Two of these form the long sides of a welded dolly frame, 740 mm long and 280 mm wide over its outer faces, whose end members have the same section and meet them at the corners. A 12 mm steel deck for a camera column is welded across their top edges at mid-length and a 2 mm floor pan under them; ahead of the deck, an electrics box 53 mm high stands on the pan, and its lid must stay below the rails' top. A steel block that carries a rear wheel is welded to each outer face, 350 mm behind the middle. At the tipping limit the column puts up to 300 N m of lengthwise bending into each one. The frame is used indoors and painted after welding; we need 50 a year.

Bending and welding decide this piece, so I take a closed box section in S235: 60 mm high, 40 mm wide, 3 mm wall. The height leaves 7 mm above the 53 mm box. The section modulus is about 9 cm³, so 300 N m gives some 33 MPa, far below yield, and the frame stays stiff under a tall column.

The rail is sawn from stock tube, which needs no tooling. Both ends are mitred at 45°, so it measures 740 mm along the outer face and 660 mm along the inner one. The end members get the same cut. The corners then close without caps and can be welded all round.

There are no holes. Deck and pan are welded on, and an unbroken wall keeps its full strength where the column stands.

The model, in FreeCAD:

```python
"""Side rail."""

import FreeCAD as App
import Part
from FreeCAD import Vector

FRAME_L = 740
RAIL_W, RAIL_H, RAIL_WALL, RAIL_R = 40, 60, 3, 4


def rounded_bar(length, width, height, radius):
    """Bar along x, centred on the origin, with its long edges rounded."""
    bar = Part.makeBox(length, width, height, Vector(-length / 2, -width / 2, -height / 2))
    long_edges = [e for e in bar.Edges if e.BoundBox.XLength > length / 2]
    return bar.makeFillet(radius, long_edges)


def frame_tube(length):
    """60 x 40 x 3 tube along x, mitred; the frame's inside is at +y."""
    blank_l = length + RAIL_W  # spare length for the mitres
    outer = rounded_bar(blank_l, RAIL_W, RAIL_H, RAIL_R)
    inner = rounded_bar(blank_l, RAIL_W - 2 * RAIL_WALL, RAIL_H - 2 * RAIL_WALL, RAIL_R - RAIL_WALL)
    tube = outer.cut(inner)

    # the 45 degree mitres cross the tube's axis at x = +-mid
    mid = (length - RAIL_W) / 2
    y, z = RAIL_W, RAIL_H
    outline = Part.makePolygon([
        Vector(-mid - y, -y, -z),
        Vector(mid + y, -y, -z),
        Vector(mid - y, y, -z),
        Vector(-mid + y, y, -z),
        Vector(-mid - y, -y, -z),
    ])
    mitred = Part.Face(outline).extrude(Vector(0, 0, 2 * z))
    return tube.common(mitred).removeSplitter()


def make_side_rail():
    return frame_tube(FRAME_L)


result = make_side_rail()
Part.show(result)
```
